Between a screw drive and its stepper motor sits a shaft coupling. This part encloses it and carries the motor. Distances run forwards from the motor's mounting face.

- At 0: NEMA 23 motor, pilot 38.08 x 1.6 mm, four M4 screws on a 47.14 mm square, entering 7 mm from the motor's side.
- At 42.8 mm: a bearing block, pilot 33.98 mm and 3 mm long, with four M4 threads on a 43 mm circle, on the diagonals.
- Coupling: 30 mm diameter, from 4.5 to 37 mm. Half of it arrives with the motor.
- Looking forwards, the right-hand edge of the motor's face has a notch 6.4 mm wide, centred 11 mm above the axis and reaching in to 25.6 mm from it. This part must close it (IP40).
- Outside: within a 60 mm square.
- Loads: 1.2 N m of torque; at most 1.2 kg of motor and electronics, centred at most 40 mm behind the datum.
- 3,000 a year.

The shape is a box open towards the motor, which suits die casting in A380 at 3,000 a year. Both end faces are milled and both pilots bored in one set-up, so the two shafts line up.

The outside is 59.3 mm square and the walls start at 3.4 mm. A wall that thin would leave the motor's notch open, so behind the notch it is 4.8 mm and ends 24.85 mm off the axis.

The room is far wider than the motor's pilot. Four ribs, 3 mm thick, therefore reach inwards, and their bored ends centre it. They still clear the coupling.

The front floor is 5 mm thick. Its four screws go in from the open end before the motor arrives. The overhung 1.2 kg makes about 1.0 N m there, or 16 N a screw. The corner bosses are cored from the front, which avoids thick metal and leaves about 15 mm for the M4 threads, tapped 10 mm deep.

The model, in CadQuery:

```python
"""Coupling housing. z runs forwards from the motor's face and y upwards; the motor's notch lies towards -x."""

import math
import cadquery as cq

LEAD_IN = 0.5
STOCK = 0.4  # on the machined faces of die castings
TAP_DRILL = {2.5: 2.05, 3: 2.5, 4: 3.3, 5: 4.2}
CLEAR = {2.2: 2.5, 2.5: 2.9, 3: 3.4, 4: 4.5}
RIB_AT = 21.5
SEAM = 0.2  # the bearing block stands this far proud of the cylinder's rear face, from which MOTOR_X is measured
PILOT_D = 34
MOTOR_X, HOUSING_SIDE, HOUSING_WALL, HOUSING_FLOOR, HOUSING_RIB = -43, 59.3, 3.4, 5, 3
NOTCH_WALL = 4.8  # the wall behind the flange's notch, which it closes
HOUSING_LONG = -MOTOR_X - SEAM
HOUSING_BOSS = 9.6
HOUSING_CORE = (7, 28)
HOUSING_TAP = 10
NEMA_PITCH = 47.14
NEMA_PILOT = (38.1, 1.6)


def turned(points):
    """The solid turned about z from an outline given as (diameter, z)."""
    return cq.Workplane("XZ").polyline([(d / 2, z) for d, z in points]).close().revolve(360, (0, 0, 0), (0, 1, 0))


def level(z):
    return cq.Workplane("XY", origin=(0, 0, z))


def square_pattern(pitch):
    return [(x, y) for x in (-pitch / 2, pitch / 2) for y in (-pitch / 2, pitch / 2)]


def round_pattern(radius, start=0, count=4):
    return [(radius * math.cos(a), radius * math.sin(a)) for a in (math.radians(start + 360 * k / count) for k in range(count))]


def bores(spots, diameter, z0, z1):
    """Plain holes along z, as a tool to subtract."""
    return level(z0).pushPoints(spots).circle(diameter / 2).extrude(z1 - z0)


def cores(spots, diameter, mouth, floor, draft=2):
    """Tapered pins from the mouth to the floor."""
    deep = abs(floor - mouth)
    tip = diameter / 2 - deep * math.tan(math.radians(draft))
    return cq.Workplane("XY").newObject(
        [
            cq.Compound.makeCompound(
                [
                    cq.Solid.makeCone(diameter / 2, tip, deep, cq.Vector(x, y, mouth), cq.Vector(0, 0, 1 if floor > mouth else -1))
                    for x, y in spots
                ]
            )
        ]
    )


def housing_room():
    """The outline of the room inside the casting, ready to extrude from the motor's end."""
    inside = HOUSING_SIDE - 2 * HOUSING_WALL
    bosses = (
        level(-STOCK)
        .pushPoints(square_pattern(NEMA_PITCH + HOUSING_BOSS))
        .rect(2 * HOUSING_BOSS, 2 * HOUSING_BOSS)
        .extrude(-1)
        .edges("|Z")
        .fillet(HOUSING_BOSS / 2)
    )
    ribs = (
        level(-STOCK)
        .polarArray(NEMA_PILOT[0] / 2 - 2 * STOCK + inside / 4, 0, 360, 4)
        .rect(inside / 2, HOUSING_RIB)
        .extrude(-1)
        .edges("|Z")
        .fillet(1)
    )
    notch = level(-STOCK).moveTo(-HOUSING_SIDE / 2, 0).rect(NOTCH_WALL, HOUSING_SIDE / 2, centered=False).extrude(-1)
    return (
        level(-STOCK)
        .rect(inside, inside)
        .extrude(-1)
        .cut(bosses)
        .cut(ribs)
        .cut(notch)
        .faces(">Z")
        .wires()
        .toPending()
        .offset2D(-2.2)
        .offset2D(2.2)
    )


def cast_coupling_housing():
    top, floor = HOUSING_LONG + STOCK, HOUSING_LONG - HOUSING_FLOOR
    outline = cq.Sketch().rect(HOUSING_SIDE, HOUSING_SIDE).vertices().fillet(0.8)
    room = housing_room().extrude(floor + STOCK, combine=False, taper=1.3).faces(">Z").edges().fillet(0.9)
    return (
        level(-STOCK)
        .placeSketch(outline)
        .extrude(top + STOCK, taper=0.6)  # draft on its sides
        .cut(room)
        .cut(cores([(0, 0)], PILOT_D - 2 * STOCK, floor, top, 3))
        .cut(cores(square_pattern(NEMA_PITCH), HOUSING_CORE[0], top, top - HOUSING_CORE[1], 1.6))
        .cut(cores(square_pattern(NEMA_PITCH), 2.9, -STOCK, 8, 2))
    )


floor, pilot = HOUSING_LONG - HOUSING_FLOOR, NEMA_PILOT[0]
result = (
    cast_coupling_housing()
    .intersect(cq.Workplane("XY").box(2 * HOUSING_SIDE, 2 * HOUSING_SIDE, HOUSING_LONG, centered=(True, True, False)))
    .cut(turned([(0, 0), (pilot + 2 * LEAD_IN, 0), (pilot, LEAD_IN), (pilot, NEMA_PILOT[1] + 1), (0, NEMA_PILOT[1] + 1)]))
    .cut(turned([(0, floor - 2), (PILOT_D, floor - 2), (PILOT_D, HOUSING_LONG - LEAD_IN), (PILOT_D + 2 * LEAD_IN, HOUSING_LONG), (0, HOUSING_LONG)]))
    .cut(bores(round_pattern(RIB_AT, 45), CLEAR[4], floor, HOUSING_LONG))
    .cut(bores(square_pattern(NEMA_PITCH), TAP_DRILL[4], 0, HOUSING_LONG))
    .cut(bores(square_pattern(NEMA_PITCH), 4, 0, HOUSING_TAP))
)
```
